To set the zero of a robot's turning joint, a technician lines up two marks by eye, to about half a degree. One sits on the turning part and one on the fixed part below it; both are painted cylinders of about 117.5 mm radius, with a 1.5 mm gap between them, and the marks meet at that gap. They are wiped with cleaning fluid and must stay readable for the life of the robot. Both places should take the same piece, which makes 600 a year.

Half a degree at 117.5 mm radius is 1 mm, so the line must be narrower than that: it is 0.75 mm wide. It runs over the full 4 mm height of the mark, so the two lines end at the gap and any offset shows at once.

A printed line would wear off with wiping. This one is engraved 0.3 mm deep in 0.5 mm aluminium sheet, which is anodised black beforehand and stands out on the paint. If it were anodised after engraving, the line would turn as black as the mark round it, and could hardly be read. Engraved through the film, it shows as bright metal. The bare line may dull with age, but it stays much lighter than the black. The marks are cut out of the anodised sheet, so their edges are bare too, which does no harm.

The mark is 8 mm wide. Laid flat on the cylinder, it stands off by 0.07 mm, which a film of adhesive fills, so it needs no bending. The corners are rounded to 0.5 mm so that a cloth does not catch. Nothing on it tells top from bottom, so one piece serves both places.

CAD program (build123d, mm):

```python
"""Origin mark."""

import math
from collections import namedtuple
from build123d import *

MOUTH_BREAK = 0.3
PITCH = {2: 0.4, 3: 0.5, 4: 0.7, 5: 0.8, 8: 1.25}
CLEAR = {2: 2.4, 3: 3.4, 4: 4.5, 8: 9}
SINK = {3: 6.9, 4: 9.2}  # countersinks for ISO 10642
MARK_SIZE, MARK_LINE = (8, 4, 0.5), (0.75, 0.3)


def tan(angle):
    return math.tan(math.radians(angle))


UP = (0, 0, 1)
FAR = (0, 1, 0)
REAR = (1, 0, 0)
UNDER = (Align.CENTER, Align.CENTER, Align.MAX)
CUT = Mode.SUBTRACT


def facing(point, out):
    """A place at the point with its z axis along out."""
    return Plane(point, x_dir=FAR if abs(out[0]) == 1 else REAR, z_dir=out).location


def cut_holes(rows):
    """Kinds: drill and ream at d; tap and sink for a screw of size d. mouth is the point angle of the tool that breaks the edge."""
    for h in rows:
        with Locations(*[facing(p, h.out) for p in h.points]):
            Cylinder((CLEAR[h.d] if h.kind == "sink" else h.d) / 2, h.depth, align=UNDER, mode=CUT)
            if h.kind == "tap" and not h.through:
                Cylinder((h.d - PITCH[h.d]) / 2, h.depth + 3 * PITCH[h.d], align=UNDER, mode=CUT)
            if h.kind == "sink":
                Cone(1, SINK[h.d] / 2, SINK[h.d] / 2 - 1, align=UNDER, mode=CUT)
            if h.mouth:
                r = h.d / 2 + MOUTH_BREAK
                Cone(1, r, (r - 1) / tan(h.mouth / 2), align=UNDER, mode=CUT)


Flat = namedtuple("Flat", "outline t holes", defaults=((),))


def flat_piece(piece):
    with BuildPart() as plate:
        extrude(piece.outline, amount=piece.t, dir=UP)
        cut_holes(piece.holes)
    return plate.part


def patch(length, width, t):
    with BuildSketch() as outline:
        RectangleRounded(length, width, 0.5)
    return Flat(outline.sketch, t)


with BuildPart() as mark:
    add(flat_piece(patch(*MARK_SIZE)))
    with Locations((0, 0, MARK_SIZE[2])):  # the line that the waist's zero is read by, engraved to bright metal after the sheet is anodised black
        Box(MARK_LINE[0], MARK_SIZE[1], MARK_LINE[1], align=UNDER, mode=CUT)

result = mark.part
```
